Design the plate that joins a landing leg's socket to the belly of a cargo drone. Datum: the point where the leg's axis meets the plate's lower face, x outward, y toward the near end of the aircraft.

- The belly is flat. Four M6 bolts come down through the frame and end 7.7 mm below it, at (−35.6, −18.6), (−35.6, 36.4), (19.4, −27.6) and (17.4, 36.4) mm.
- The socket is an aluminium tube, 41.3 mm outside, joined to the lower face. It leans 21.9° from vertical, diagonally outward.
- A 3 mm lead comes up the middle of one socket into the frame, through a 16 mm hole in the belly above the datum. The other three corners have no such hole.
- Load: up to 930 N from the leg, when the loaded aircraft rocks onto two of its four legs.
- The corners come in left and right hands; one part number is wanted.
- Wet ground, mud; 400 a year.

The bolts show only 7.7 mm below the belly, so the plate itself is the nut. In 6.35 mm of 6061 an M6 thread gets slightly more than one diameter of engagement, and the bolt ends still pass through.

The outline is a 74 × 83 mm rectangle with 6 mm corners, laser-cut. It surrounds the four bolts and leaves a land round the socket for a weld. 6061 matches the socket and welds to it.

A 10 mm hole at the datum vents the socket as the leg is bonded in, and at one corner passes the 3 mm lead in a grommet. The plate is flat, with threads right through and no feature on either face. Turned over, it becomes the other hand, so one part serves all four corners.

The model, in CadQuery:

```python
"""Leg flange. Drawn about the socket's middle, with z = 0 halfway through the plate, 3.175 above the datum; turned over, it serves the other hand."""

import cadquery as cq

ARM_Z = 746                                # plane of the side arms
PLATE, DEPTH = 3.04, 76.2                               # sheet and box section as stocked
BELLY_TOP = ARM_Z - DEPTH / 2
BELLY_Z = BELLY_TOP - PLATE
RAIL_X = 171
SKID_X, SKID_Y, SKID_Z, SPLAY = 397, 539, 28, 0.284     # SPLAY: outward and lengthwise, a millimetre of height
FLANGE_T = 6.35
FLANGE_Z = BELLY_Z - FLANGE_T
FLANGE_BOX, FLANGE_BOLTS = (161, 312, 235, 395), [(RAIL_X, 330), (RAIL_X, 385), (226, 321), (224, 385)]
FLANGE_VENT = 10


def leg_at(z):
    """The axis of the rear port leg at a height."""
    return SKID_X - SPLAY * (z - SKID_Z), SKID_Y - SPLAY * (z - SKID_Z)


x0, y0, x1, y1 = FLANGE_BOX
x, y = leg_at(FLANGE_Z)
flange = (
    cq.Workplane("XY")
    .box(x1 - x0, y1 - y0, FLANGE_T)
    .edges("|Z").fillet(6)
    .translate(((x0 + x1) / 2 - x, (y0 + y1) / 2 - y, 0))
)
flange = flange.cut(
    cq.Workplane("XY")
    .circle(FLANGE_VENT / 2)
    .extrude(FLANGE_T, both=True)
)
flange = flange.cut(
    cq.Workplane("XY")
    .pushPoints([(u - x, v - y) for u, v in FLANGE_BOLTS])
    .circle(6 / 2)
    .extrude(FLANGE_T, both=True)
)

result = flange
```
